This bracket joins a 0.8 kg treatment head to its swivel. Datum: swivel axis, heights from the top of the cap that covers you, -y toward the head's nose.

- Below: a friction ring, 54 to 64 across, touches you at -20 with 515 N. A hollow stud is pressed in, seat 18 across, its head resting at -15.5.
- Stop: a 5 mm pin, 14 long, at x = 20 must hang down to -24.5.
- Above: the head's sheet foot lies at +23, with M4 nuts at (±11.5, -50) and (0, -86).
- Cap: its edge meets yours at -7, radius 35 round the axis and 28 round y = -78. One M3 screw at y = 29.5.
- A 3.6 mm lead leaves the stud and lies in a loop between -2 and -6.

The head's weight gives 1 N m about the swivel; hands push up to 4.6. Indoors, wiped. 6,000 a year.

The head stands 43 above the friction face on three points, with a shallow tray for the lead between. Posts, bosses and walls at 6,000 a year suit a die casting in A380.

It is an open tray that follows the cap's edge, with a 2.5 floor. The friction face is skimmed and the stud's 18 mm seat bored in one set-up, so that the head turns without wobble. The hub thickens the floor to 4.5 there. An underside cast flush at -20 would leave no metal to skim, so a ring of stock under the friction face, 53.4 to 64.6 across, goes 0.4 deeper, to -20.4, and is cut back to -20.

Three hollow posts rise to +23. The M4 screws go up inside them from below and bear 4 under the top, which keeps them short and hidden. Two ribs tie the rear posts to the hub and stiffen the floor there; they end at -8.5, under the lead. The stop pin's boss grips it over 9.5 mm. A last boss at y = 29.5 is tapped M3 for the cap.

The model, in CadQuery:

```python
"""Head carrier."""

import math
import cadquery as cq

HEAD_RISE, HEAD_AHEAD = 72, 22  # the head's axis above the joint cap, and its rear end ahead of the swivel axis
LINING_T = 1
CAST_DRAFT = 2
CAP_D = 70
CAP_H = 7
CAP_SCREW_Y = 29.5
NOSE_END_Y, NOSE_END_R = -78, 28
CARRIER_Z, CARRIER_WALL, CARRIER_HUB_Z = -20, 2.5, -15.5
STUD_SEAT = 18
SWIVEL_Z = CARRIER_Z - LINING_T
TRACK_R = 20
TRACK_DEEP = 4
TRACK_PIN_D, TRACK_PIN_L, TRACK_PIN_Z = 5, 14, SWIVEL_Z - TRACK_DEEP + 0.5
MOUNTS = [(-11.5, 28), (11.5, 28), (0, 64)]  # the carrier's three posts: x, and distance from the head's rear end toward its nose
BRACKET_Y = -49


def polar(r, angle):
    return r * math.cos(math.radians(angle)), r * math.sin(math.radians(angle))


def carrier_plan(z, inset=0.0):
    """The round joint, drawn out under the head."""
    big, small = CAP_D / 2 - inset, NOSE_END_R - inset
    lean = math.degrees(math.asin((small - big) / -NOSE_END_Y))
    ax, ay = polar(big, lean)
    bx, by = polar(small, lean)
    by += NOSE_END_Y
    return (
        cq.Workplane("XY", origin=(0, 0, z))
        .moveTo(ax, ay)
        .threePointArc((0, big), (-ax, ay))
        .lineTo(-bx, by)
        .threePointArc((0, NOSE_END_Y - small), (bx, by))
        .close()
    )


def cone(x, y, z, bottom_r, top_r, height):
    return cq.Workplane(obj=cq.Solid.makeCone(bottom_r, top_r, height, cq.Vector(x, y, z)))


POSTS = [(x, -HEAD_AHEAD - z) for x, z in MOUNTS]
POST_TOP_Z, POST_SEAT = HEAD_RISE + BRACKET_Y, 4


def carrier_casting():
    floor, tall = CARRIER_Z + CARRIER_WALL, POST_TOP_Z - CARRIER_Z
    casting = (
        carrier_plan(-CAP_H)
        .extrude(CARRIER_Z + CAP_H, taper=CAST_DRAFT)
        .faces("<Z").edges().fillet(2)
    )
    cavity = (
        carrier_plan(-CAP_H, CARRIER_WALL - 0.3)
        .extrude(floor + CAP_H, taper=3)
        .faces("<Z").edges().fillet(1)
    )
    casting = casting.cut(cavity)
    casting = casting.union(cone(0, 0, floor, STUD_SEAT / 2 + 4.3, STUD_SEAT / 2 + 4, CARRIER_HUB_Z - floor))
    # boss for the cap's screw
    casting = casting.union(cone(0, CAP_SCREW_Y, floor, 4.4, 4, -CAP_H - floor))
    # boss for the stop pin
    casting = casting.union(cone(TRACK_R, 0, floor, 5, 4.7, TRACK_PIN_Z + TRACK_PIN_L - floor))
    for x, y in POSTS[:2]:  # ribs from the hub to the rear posts
        length = -y - 6.5
        rib = (
            cq.Workplane("XY", origin=(x, y + length / 2, floor))
            .rect(2.6, length)
            .extrude(9, taper=3)
        )
        casting = casting.union(rib)
    for x, y in POSTS:  # posts for the head
        casting = (
            casting.union(cone(x, y, CARRIER_Z, 7, 5.9, tall))
            .cut(cone(x, y, CARRIER_Z, 4.9, 3.9, tall - POST_SEAT))
            .cut(cone(x, y, CARRIER_Z, 3.4, 2.25, tall))
        )
    return casting


stud_seat = (
    cq.Workplane("XY", origin=(0, 0, CARRIER_Z))
    .circle(STUD_SEAT / 2)
    .extrude(CARRIER_HUB_Z - CARRIER_Z)
)
pin_hole = (
    cq.Workplane("XY", origin=(TRACK_R, 0, CARRIER_Z))
    .circle(TRACK_PIN_D / 2)
    .extrude(TRACK_PIN_L)
)
cap_screw = cq.Workplane("XY", origin=(0, CAP_SCREW_Y, -CAP_H))

carrier = (
    carrier_casting()
    .cut(stud_seat)
    .cut(pin_hole)
    .cut(cap_screw.circle(1.5).extrude(-7.5))  # M3
    .cut(cap_screw.circle(1.25).extrude(-9.5))
)

result = carrier
```
